The input shaft of a driven tool holder runs at up to 6,000 rpm in two matched 7003 angular contact bearings, back to back. Their preload is ground in at the factory and must survive assembly. Design the part that keeps the outer rings apart.
- The inner rings are held apart by a rotating sleeve, 22 mm outside and 35 mm long.
- Outer rings: 35 mm outside, with 0.3 mm corner chamfers; the faces to be supported reach inward to 28 mm.
- Housing bore: 35 mm at both bearings.
- A threaded ring clamps the whole outer stack against a shoulder. The drive adds about 500 N of thrust between the outer rings.
- Greased and sealed from coolant.
- 300 needed yearly.

Preload depends on one thing here: the outer rings must stand exactly as far apart as the inner ones. The sleeve is therefore a plain ring of C45, turned, with its end faces ground parallel and to the inner sleeve's 35 mm. A difference in length would add to the preload or take it away.

The outside is 34.8 mm, 0.1 mm clear of the bore all round, so the bearings alone find their place in the housing. The 30 mm bore stays 4 mm clear of the rotating sleeve.

That leaves a 2.4 mm wall. Inside the chamfers it touches each bearing between 30.4 and 34.4 mm, about 204 mm². The drive's 500 N is then 2.5 MPa. The threaded ring's clamping force passes through the sleeve as well: if that is 5 kN, the total of 5.5 kN makes 27 MPa. Unhardened C45 yields only above 300 MPa, so it will do. The 0.2 mm chamfers keep burrs off the faces that set the length.

The model, in build123d:

```python
"""Outer sleeve."""

from build123d import *

SLEEVE_L = 35
OUTER_SLEEVE = (30, 34.8, SLEEVE_L)


def land(d, start, end, first=0, last=0):
    """A cylinder in an outline, with the chamfers at its start and its end."""
    return [(d, start, first), (d, end, last)]


def chamfered(outline):
    """The points of an outline with its chamfers worked in."""
    points = []
    for i, (d, z, *size) in enumerate(outline):
        corner = Vector(d / 2, z)
        if any(size):
            neighbours = outline[i - 1], outline[(i + 1) % len(outline)]
            points += [corner + (Vector(n[0] / 2, n[1]) - corner).normalized() * size[0] for n in neighbours]
        else:
            points.append(corner)
    return [(p.X, p.Y) for p in points]


def half_section(outside, inside=()):
    """Sketch to revolve about z. Both outlines run the same way; without an inside the piece is solid."""
    inside = inside or [(0, outside[0][1]), (0, outside[-1][1])]
    with BuildSketch(Plane.XZ) as sketch:
        Polygon(*chamfered([*outside, *reversed(inside)]), align=None)
    return sketch.sketch


def make_ring(bore, outside, length, edge=0):
    with BuildPart() as ring:
        revolve(half_section(land(outside, 0, length, edge, edge), land(bore, 0, length, edge, edge)), Axis.Z)
    return ring.part


result = make_ring(*OUTER_SLEEVE, 0.2)
```
